- Drives the middle one of three concentric shafts in a robot's forearm from a motor beside it.
- Datum: the rear face of a 35 × 55 × 10 ball bearing, which carries this piece; plus is forward.
- Belt: AT5, 20 wide, centred at −24, from a 45-tooth pulley, ratio 1:1. Its two guide flanges are separate rings: 60.2 bore, 77 outside, 2 thick.
- Driven tube: 25 mm, starts at +18; four slots 4.05 wide and 1.4 deep; two 3.5 mm locking holes at +27.
- Inside turns another coupling: 38 mm up to −10, then 22 mm up to +16.
- Outside turns a sleeve: 55 bore from −9, with a circlip of 48 clear bore at −2 to 0; 42 bore from +14 to +38.
- 24 N m peak, 3,000 rpm, reversing; 400 a year.

Pulley, bearing seat and hub nest between two other turning parts, so they are one C45 piece, turned, broached and hobbed, with every step set by a neighbour.

- **Teeth:** 45 on 70.4 mm, 22 wide for the 20 mm belt. A 60 mm seat at each end takes a flange.
- **Bore:** 42 round the 38 mm coupling, then 26 round its 22 mm neck.
- **Neck:** 52 inside the sleeve's 55, then a 40 mm shoulder that passes the circlip and meets the bearing's inner ring.
- **Hub:** 35.01, lightly tight in the bearing, and 3.5 clear of the sleeve's 42 bore. The shoulder stops it only forward, so the inner ring is set on it in retaining compound.

A broached spline 18 mm long drives the tube. Its four ribs stand 1 mm high, so 24 N m at 12 mm radius gives about 30 MPa. Two M5 dog screws in the 5 mm hub wall only keep the place along the shaft.

CAD program (CadQuery, mm):

```python
"""A5 rear pulley, about the Z axis with +Z forward. The brief's datum, the bearing's rear face, is at z = -186."""

import math
import cadquery as cq

SLIP = 0.03
K5 = 0.01
PULLEY_D = 70.4  # AT5 pulley to ISO 17396
GROOVE_DEEP, GROOVE_FLOOR = 1.1, 2.7  # the belt's teeth bear on the floor
HOB_MODULE, HOB_ANGLE = 1.5, 20  # the flanks stand at 52 degrees for AT5's 50
SPLINE_W = 4
MOTOR_TEETH = 45
HUB, SHAFT, STATION, THREAD = 35, 25, -159, 5  # dog-point screws keep the hub in its place along the shaft; the spline drives it

# diameter, from and to of the turned steps
OUTSIDE = [(60, -223, -221), (PULLEY_D, -221, -199), (60, -199, -197), (52, -197, -190), (40, -190, -186), (HUB + K5, -186, -150)]
INSIDE = [(42, -223, -194), (26, -194, -168), (23, -168, -150)]


def polar(r, angle):
    return r * math.cos(math.radians(angle)), r * math.sin(math.radians(angle))


def contour(steps, side, edge=0.5):
    """(radius, z) along turned steps, with their outer corners chamfered. side: 1 outside, -1 in a bore."""
    points = []
    for k, (d, start, end) in enumerate(steps):
        for z, way, other in ((start, 1, k - 1), (end, -1, k + 1)):
            if not 0 <= other < len(steps) or side * (d - steps[other][0]) > 0:
                points += [(d / 2 - side * edge, z), (d / 2, z + way * edge)][::way]
            else:
                points.append((d / 2, z))
    return points


def groove_angle(r):
    """Half the angle of the pulley's groove, at a radius."""
    floor, base = PULLEY_D / 2 - GROOVE_DEEP, HOB_MODULE * MOTOR_TEETH / 2 * math.cos(math.radians(HOB_ANGLE))
    involute = lambda r: math.tan(math.acos(base / r)) - math.acos(base / r)
    return math.degrees(GROOVE_FLOOR / 2 / floor + involute(r) - involute(floor))


def belt_grooves(start, end):
    """One lies on +X."""
    radii = [PULLEY_D / 2 + rise for rise in (-GROOVE_DEEP, -GROOVE_DEEP / 2, 0.2)]
    grooves = cq.Workplane("XY", origin=(0, 0, start))
    for k in range(MOTOR_TEETH):
        middle = k * 360 / MOTOR_TEETH
        left, right = ([polar(r, middle + side * groove_angle(r)) for r in radii] for side in (1, -1))
        grooves = (
            grooves.moveTo(*right[0])
            .threePointArc(right[1], right[2])
            .lineTo(*left[2])
            .threePointArc(left[1], left[0])
            .close()
        )
    return grooves.extrude(end - start)


def spline_bore(d, start, end):
    """What the broach takes out of a hub, which then centres on the shaft's outside."""
    plane = cq.Workplane("XY", origin=(0, 0, start))
    splines = plane.polarArray(d / 2, 45, 360, 4).rect(4, SPLINE_W - SLIP).extrude(end - start)
    return plane.circle((d + SLIP) / 2).extrude(end - start).cut(splines)


turned = (
    cq.Workplane("XZ")
    .polyline(contour(OUTSIDE, 1) + contour(INSIDE, -1)[::-1])
    .close()
    .revolve(360, (0, 0, 0), (0, 1, 0))
)

# drive screws, one from each side
screws = cq.Workplane("YZ", origin=(0, 0, STATION)).circle(THREAD / 2).extrude(HUB / 2 + 0.5, both=True)

result = (
    turned
    .cut(belt_grooves(-221, -199))
    .cut(spline_bore(SHAFT, -223, -150))
    .cut(screws)
)
```
